- Moving block of a needle drive: it joins a lead screw's nut, a rail carriage and a force sensor.
- Datum: needle axis; z 0 is the underside of the motor's shelf, needle retracted. The block may rise 1 mm before it must stop against the shelf.
- Nut: M6, 7 mm long, under an 8 mm square flange, 2 mm thick. The Ø3.5 screw ends at z −21.
- Shelf: a Ø15.1 hole round the axis, open for 2.5 mm from below, takes in the nut's flange. The heads of the motor's four M2 screws, Ø3.8 × 2 mm, hang under the shelf, 8 mm from the axis both ways.
- Carriage: face 5 mm behind the axis, 17 mm wide, M2 threads at ±6 across and z −25 ±4. One of its sides is a datum.
- Sensor: 6.7 × 16.5 mm, top at z −35, M2.5 thread. It must sit square.
- An encoder scale, 8 × 24 × 0.8, rides on one side; its read head is 11.3 mm from the axis.
- 20 N along the axis at most.
- 30 a year.

Nut, screw and sensor share the needle's axis, so the push goes straight through the block. It is a bar of 6061, 11 × 20 × 35 mm, milled from four sides, and 10 mm thick beside its lip.

From the top come an M6 thread for the nut and a 4.8 mm bore, 28 mm deep. The lead screw runs into this bore. The sensor's M2.5 screw also drops through it and seats at its bottom, clear of the lead screw's end.

A 1 mm lip hooks over the carriage's datum side and sets the block parallel to the rail. Below, a groove 6.73 mm wide and 1 mm deep keeps the sensor from turning. Four M2 screws enter from the front, their heads sunk 4.5 mm.

At 20 mm wide, the side face with its scale lies 10.8 mm from the axis, 0.5 mm from the read head. The top stands 1 mm below the shelf, so the block itself is the upper stop; the nut's flange goes up into the shelf's hole. A lip up to the block's top would pass one of the motor's screw heads by only 0.16 mm, and a knurled head of 3.98 mm by 0.07 mm, which ordinary tolerances can use up. So the lip ends 3 mm below the top, which is 1 mm below the heads even when the block is up against the shelf; the carriage starts only 12.75 mm down.

CAD program (build123d, mm):

```python
"""Inserter slide. The needle's axis is x = y = 0; z 0 is the top of the motor's shelf, 4 mm above the brief's datum."""

import math
from build123d import *

PITCH = {2: 0.4, 2.5: 0.45, 3: 0.5, 4: 0.7, 5: 0.8, 6: 1, 8: 1.25, 10: 1.5}
CLEAR = {2: 2.4, 2.5: 2.9, 3: 3.4, 4: 4.5, 5: 5.5, 6: 6.6, 8: 9, 10: 11}
SINK = {2: 4.4, 3: 6.2, 4: 8.2, 5: 9.5, 6: 11, 8: 14.5}  # counterbores
SLIP = 0.03
SPINE_T = 5
NEEDLE_X = 18
SHELF_T = 4
OVERRUN = 1
CARRIAGE = (17, 22.5)
CARRIAGE_Z = -29
CARRIAGE_TOP = 8
CARRIAGE_SCREWS = (6, 4)
SLIDE, SLIDE_LIP, SLIDE_BORE, SENSOR, SENSOR_SUNK, SENSOR_THREAD = (10, 20, 35), 1, (4.8, 28), (6.7, 16.5, 19), 1, (2.5, 5)
SLIDE_LIP_DROP = 3  # from the block's top to the lip's end
X = Vector(1, 0, 0)
Z = Vector(0, 0, 1)
DOWN = (Align.CENTER, Align.CENTER, Align.MAX)
BOTH = (-1, 1)


def spots(points, way):
    """Places of holes or screws; each one's z points out of the work."""
    return [Location(Plane(tuple(p), z_dir=way)) for p in points]


def within(frame, places):
    return [frame * p for p in places]


def drill(places, d, depth):
    with Locations(*places):
        Cylinder(d / 2, depth, align=DOWN, mode=Mode.SUBTRACT)


def tap(places, m, depth):
    """A blind thread, with its core hole two pitches deeper."""
    drill(places, m, depth)
    drill(places, m - PITCH[m], depth + 2 * PITCH[m])


def counterbore(places, m, sunk, depth):
    drill(places, CLEAR[m], depth)
    drill(places, SINK[m], sunk)


def upward(sketch, z0, z1, mode=Mode.ADD):
    extrude(Plane.XY.offset(z0) * sketch, amount=abs(z1 - z0), dir=(0, 0, math.copysign(1, z1 - z0)), mode=mode)


def outline(*corners, r=0):
    """A polygon; a corner's third number, or else r, is its radius."""
    points = [tuple(c[:2]) for c in corners]
    if sum(a[0] * b[1] - a[1] * b[0] for a, b in zip(points, points[1:] + points[:1])) < 0:
        points.reverse()
    with BuildSketch() as sketch:
        Polygon(*points, align=None)
        for c in corners:
            if radius := (c[2] if len(c) > 2 else r):
                fillet(sketch.vertices().sort_by_distance((c[0], c[1], 0))[0], radius)
    return sketch.sketch


def oblong(w, h, r=0, at=((0, 0),)):
    with BuildSketch() as sketch:
        with Locations(*at):
            if r >= min(w, h) / 2:
                SlotOverall(max(w, h), min(w, h), rotation=90 * (h > w))
            elif r:
                RectangleRounded(w, h, r)
            else:
                Rectangle(w, h)
    return sketch.sketch


def centre(z=0, way=Z):
    return spots([(0, 0, z)], way)


CARRIAGE_HOLES = spots([(SPINE_T + CARRIAGE_TOP, a * CARRIAGE_SCREWS[0], CARRIAGE_Z + b * CARRIAGE_SCREWS[1]) for a in BOTH for b in BOTH], X)
SLIDE_TOP = -SHELF_T - OVERRUN
SENSOR_Z = SLIDE_TOP - SLIDE[2] + SENSOR_SUNK

x, y, low = SLIDE[0] / 2, SLIDE[1] / 2, SLIDE_TOP - SLIDE[2]
with BuildPart() as slide:
    upward(outline((-x, y, 1), (x, y, 1), (x, -y, 1), (-x - SLIDE_LIP, -y), (-x - SLIDE_LIP, -CARRIAGE[0] / 2), (-x, -CARRIAGE[0] / 2)), low, SLIDE_TOP)  # its lip lies on the carriage's datum side
    upward(oblong(2 * SLIDE_LIP, SLIDE[1], 0, [(-x - SLIDE_LIP, -y)]), SLIDE_TOP - SLIDE_LIP_DROP, SLIDE_TOP, Mode.SUBTRACT)  # the lip ends below the heads of the motor's screws
    upward(oblong(SENSOR[0] + SLIP, SLIDE[1]), low, SENSOR_Z, Mode.SUBTRACT)  # sets the sensor square
    tap(centre(SLIDE_TOP), 6, 9)
    drill(centre(SLIDE_TOP), *SLIDE_BORE)  # takes the lead screw, and seats the sensor's screw
    drill(centre(SLIDE_TOP), CLEAR[SENSOR_THREAD[0]], SLIDE[2])
    counterbore(within(Pos(SLIDE[0] - NEEDLE_X, 0), CARRIAGE_HOLES), 2, 4.5, SLIDE[0])

result = slide.part
```
